- Guides a sliding valve stem, keeps it from turning, stops its lift, and closes the top of the gas space.
- Datum: the valve body's top face, upward to the knob.
- Body: 22 bore; round its mouth a groove 27.4 across, 1.5 deep, with an O-ring 22 x 2.
- Bonnet above: a 44 recess, 1.7 deep, with an 11 pocket in its middle. Three M4 screws on a 37 circle pull it down.
- Stem: 7.95 rod with a 2 mm pin reaching 5.2 from the axis, travelling from -4 to -1.5. Its 10 mm shoulder must be stopped at -9.5.
- Bellows: 316L, 19 outside, top end at -9.5, welded on.
- Load: 1.8 kN upward from the shoulder when the knob is forced.
- 40 a year; bakes at 150 °C.

The guide is a flanged bush, turned from 316L to match the bellows it is welded to.

Its 21.9 spigot centres it in the body. The rim, 43.9 across and 2 thick, covers the groove and squeezes the 2 mm O-ring to 1.5, or 25%. Being 0.3 thicker than the bonnet's recess, the rim is what the screws clamp. Three 4.5 holes let them through.

An 8 mm bore, 11.5 long, guides the rod. A keyway 2.1 wide, reaching 5.5 from the axis, is broached right through, so the pin can enter from below and has room over its whole travel.

The foot lies at -9.5 and is the stop. Between the 8 bore and the 10 shoulder, less the keyway, 26 mm² bear 1.8 kN: 69 MPa. The thrust passes straight up into the bonnet. At the foot's edge a 0.5 lip with a relief behind it suits the bellows' thin weld.

The part in OpenSCAD (millimetres):

```openscad
// Stem guide. The stem's pin runs in the keyway, so that the bellows is never twisted.
// z = 0 is the valve's flange face, 39 below the datum, the body's top face; z runs up to the knob.

$fn = 96;

EDGE = 0.5;
CLEAR_M4 = 4.5;  // clearance hole, ISO 273
BODY_END = 39;
BONNET_END = 55;
BONNET_SCREWS = 3;
BONNET_CIRCLE = 37;
CAVITY_D = 22;
BELLOWS_OD = 19;
BELLOWS_Z = 16.5;
BELLOWS_L = 13;
// thin lips to which the bellows is edge-welded
LIP_T = 0.5;
LIP_RELIEF = 1.1;
LIP_ROOT = 16;
GUIDE_D = 44;
GUIDE_T = 2;
GUIDE_BORE = 8;
SLIDE_PLAY = 0.1;
KEYWAY_W = 2.1;
KEYWAY_TO = 5.5;
eps = 0.01;

spigot = (CAVITY_D - SLIDE_PLAY) / 2;
rim = (GUIDE_D - SLIDE_PLAY) / 2;
foot = BELLOWS_Z + BELLOWS_L;
nose = foot + LIP_T + LIP_RELIEF;

// From the lip's edge at z round the relief behind it.
function weld_lip(z) = [
    [BELLOWS_OD / 2, z],
    [BELLOWS_OD / 2, z + LIP_T],
    [LIP_ROOT / 2, z + LIP_T],
    [LIP_ROOT / 2, z + LIP_T + LIP_RELIEF]
];

module blank() {
    rotate_extrude()
        polygon(concat(
            [[GUIDE_BORE / 2, foot]],
            weld_lip(foot),
            [
                [spigot - EDGE, nose],
                [spigot, nose + EDGE],
                [spigot, BODY_END],
                [rim, BODY_END],
                [rim, BODY_END + GUIDE_T],
                [GUIDE_BORE / 2, BODY_END + GUIDE_T]
            ]
        ));
}

module bonnet_holes() {
    for (i = [0 : BONNET_SCREWS - 1])
        rotate([0, 0, 90 + i * 360 / BONNET_SCREWS])
            translate([BONNET_CIRCLE / 2, 0, BODY_END - eps])
                cylinder(d = CLEAR_M4, h = GUIDE_T + 2 * eps);
}

module keyway() {
    translate([0, -KEYWAY_W / 2, 0])
        cube([KEYWAY_TO, KEYWAY_W, BONNET_END]);
}

difference() {
    blank();
    bonnet_holes();
    keyway();
}
```
